A toggle latch on a cabinet door needs a body that holds its pawl, link and lever, 300 a year, with no money for dies. Measured inwards from the door's latch-side edge and outwards from its face, two 3 x 28 mm pins are at 6 and 10 mm for the pawl and 38 and 15 mm for the link, the lever's heel comes to rest 5 mm out between 46.5 and 53 mm, a 6.5 mm coil spring stands at 17 mm with its foot 1 mm out, and two M4 studs come through the door at 27 and 41 mm. Pawl and lever are 18 mm wide, the pawl's underside passes 4.5 mm below its pin and must swing 41 degrees towards the door and stop there, and the shut latch puts an estimated 150 N on the pawl's pin; it is washed with mild detergent.

Two cheeks and a floor do the whole job: the cheeks hold the pins and the floor takes spring, studs and stops. With no money for dies, it is milled from brass and chromed.

The channel is 18.2 mm wide, 0.1 mm a side over pawl and lever, and open at both ends for the cutter. Each cheek is 5.4 mm thick and holds 4.9 mm of pin, at 150 / (2 x 3 x 4.9) = 5.1 MPa. Pin holes of 2.98 mm grip the 3 mm pins.

The floor is 5 mm thick, stops the lever's heel and gives the M4 threads their length. Under the pawl it drops to a 1 mm sill, whose edge stops the pawl at 41 degrees. At 5 mm it would stop after about 7.5.

A 7 mm bore, 4 mm deep, keeps the spring's foot in place. Chamfers of 1.2 mm along the cheeks lead the lever back in.

CAD program (OpenSCAD, mm):

```openscad
// Latch base. x = 0 lies 7 mm in from the door's latch-side edge, and x runs towards that edge;
// y runs out from the door's face, and z = 0 is the middle of the base's width.

$fn = 96;

PRESS_HOLE = 2.98;
SIDE_PLAY = 0.2;
PAWL_PIN = [1, 10];
LINK_PIN = [-31, 15];
BASE_W = 29;
BASE_H = 20;
BASE_BACK = -54;
BASE_FRONT = 4.5;
BASE_FLOOR = 5;
SILL = 1;
SILL_X = -4;
LEVER_W = 18;
NOSE_X = 14.5;
CHANNEL_R = 6.5;
POCKET_R = 3.3;
HEEL_LEAD = 1.2;  // chamfers on heel and cheeks lead the lever back into the base
// under the pawl's tongue; it holds the lever open or shut
SPRING_X = -10;
SPRING_FOOT = 1;
SPRING_L = 14.5;
SPRING_SEAT = 7;
LATCH_SCREWS = [-34, -20];
BASE_SLOTS = [
    [BASE_BACK - CHANNEL_R - 1, BASE_FLOOR, CHANNEL_R],
    [SILL_X, SILL, POCKET_R]
];
eps = 0.01;

function xy(c) = [c[0], c[1]];
function unit(v) = v / norm(v);

// Points of the arc that rounds convex corner b between its neighbours a and c.
function corner_arc(a, b, c, radius) =
    let (
        u = unit(a - b),
        v = unit(c - b),
        half = acos(u * v) / 2,
        centre = b + unit(u + v) * radius / sin(half),
        first = b + u * radius / tan(half) - centre,
        from = atan2(first[1], first[0]),
        turn = 180 - 2 * half,
        steps = ceil(turn * $fn / 360)
    )
    [for (i = [0 : steps])
        centre + radius * [cos(from + turn * i / steps), sin(from + turn * i / steps)]];

// A polygon, counter-clockwise; a corner's third number is its radius.
module outline(corners) {
    n = len(corners);
    polygon([
        for (i = [0 : n - 1])
            let (c = corners[i])
            each len(c) == 3
                ? corner_arc(xy(corners[(i + n - 1) % n]), xy(c), xy(corners[(i + 1) % n]), c[2])
                : [c]
    ]);
}

// A milled slot, with side play, that runs out at the latch's front.
module pocket(start, fits, radius) {
    side = (fits + SIDE_PLAY) / 2 - radius;
    hull()
        for (x = [start + radius, NOSE_X - radius], y = [-side, side])
            translate([x, y]) circle(r = radius);
}

// Section of the chamfers on two edges that run along the latch.
module lead_ins(height, width) {
    for (side = [-1, 1])
        translate([height, side * width / 2]) circle(r = HEEL_LEAD, $fn = 4);
}

module base_profile() {
    outline([
        [BASE_BACK, 0],
        [BASE_FRONT, 0],
        [BASE_FRONT, BASE_H, 8],
        [BASE_BACK + 7, BASE_H, 6],
        [BASE_BACK, 8, 6]
    ]);
}

difference() {
    linear_extrude(BASE_W, center = true) base_profile();

    for (slot = BASE_SLOTS)
        translate([0, slot[1] + BASE_H, 0])
            rotate([90, 0, 0])
                linear_extrude(BASE_H) pocket(slot[0], LEVER_W, slot[2]);

    rotate([90, 0, 90])
        linear_extrude(-2 * BASE_BACK, center = true)
            lead_ins(BASE_H, LEVER_W + SIDE_PLAY);

    translate([SPRING_X, SPRING_FOOT, 0])
        rotate([-90, 0, 0])
            cylinder(d = SPRING_SEAT, h = SPRING_L);

    for (pin = [PAWL_PIN, LINK_PIN])
        translate(pin)
            cylinder(d = PRESS_HOLE, h = BASE_W + 2 * eps, center = true);

    for (x = LATCH_SCREWS)
        translate([x, -eps, 0])
            rotate([-90, 0, 0])
                cylinder(d = 4, h = BASE_H + 2 * eps);  // M4
}
```
